A tube fitting needs a ring that bites into the tube and keeps it from being blown out: 1.15 kN at 350 bar. Sealing is done by another ring ahead of it.

Take the inner edge of the nut's drive shoulder as zero, plus toward the sealing ring. The shoulder starts there at 7.5 mm diameter and opens forward at 75° to the axis, into a 9.9 mm bore. The sealing ring's back face is at +2.05. It has a conical mouth, 8.2 mm wide, closing at 50° to the axis; your ring should first touch it at 6.9 mm diameter.

The tube is annealed stainless, 6.35 mm nominal and 6.22 to 6.48 mm in fact, up to 200 HV. It is pushed in from the nut side while the rings lie loose and level. The nut then advances 1.6 mm, once; a new tube gets new rings. For the first 0.95 mm the sealing ring moves along, then it wedges in its seat, and the last 0.65 mm drives your ring into its mouth. 3,000 a year, and cost matters.

To bite, the ring must be harder than the tube and thin enough to close on it. 316 cold-drawn to ASTM A276 condition B, about 270 HV, gives the hardness straight from the bar, where lightly drawn bar can be as soft as the tube; a carburised skin would add an outside process and cost.

The sealing ring's mouth narrows to 6.9 mm at +2.6, so the ring is 2.6 mm long with a 6.9 mm nose. The nose is coned at 40°, sharper than the 50° mouth, so its tip is pushed inward. Behind it, a 7.6 mm barrel over a 6.5 mm bore leaves a wall of 0.55 mm, which closes like a collet.

The flange is 9.5 mm across and 1 mm long. The nut's bore centres it within 0.2 mm, and its back carries the same 75° cone as the drive shoulder. A lead-in opening to 7.1 mm catches a tube up to 0.3 mm off centre.

I turn it nose out, so the gripping edge is faced and bored. It is passivated but not tumbled, which would round that edge.

The model, in FreeCAD:

```python
"""Back ferrule."""

from math import radians, tan

import FreeCAD as App
import Part
from FreeCAD import Vector


def run(large_d, small_d, angle):
    """Length of a cone between two diameters, at an angle to the axis."""
    return (large_d - small_d) / 2 / tan(radians(angle))


TUBE_BORE = 6.5  # slips over 1/4 in tube to ASTM A269 (6.35, at most 6.48)
TIP_D = 6.9  # nose
BACK_D, BACK_LENGTH, BACK_FLANGE = 9.5, 2.6, 1  # the nut's bore centres the loose ferrule by its flange
LEAD_D, LEAD_ANGLE = 7.1, 25  # leads the tube into the back ferrule
BARREL_D, BACK_ANGLE = 7.6, 40  # thin enough to close on the tube like a collet
DRIVE_D, DRIVE_ANGLE = 7.5, 75  # the cone by which the nut drives the back ferrule

points = [
    (LEAD_D / 2, 0),
    (DRIVE_D / 2, 0),
    (BACK_D / 2, run(BACK_D, DRIVE_D, DRIVE_ANGLE)),
    (BACK_D / 2, BACK_FLANGE),
    (BARREL_D / 2, BACK_FLANGE),
    (BARREL_D / 2, BACK_LENGTH - run(BARREL_D, TIP_D, BACK_ANGLE)),
    (TIP_D / 2, BACK_LENGTH),
    (TUBE_BORE / 2, BACK_LENGTH),
    (TUBE_BORE / 2, run(LEAD_D, TUBE_BORE, LEAD_ANGLE)),
]
profile = Part.Face(Part.makePolygon([Vector(r, 0, z) for r, z in points + points[:1]]))
ferrule = profile.revolve(Vector(0, 0, 0), Vector(0, 0, 1), 360)

result = ferrule
Part.show(result)
```
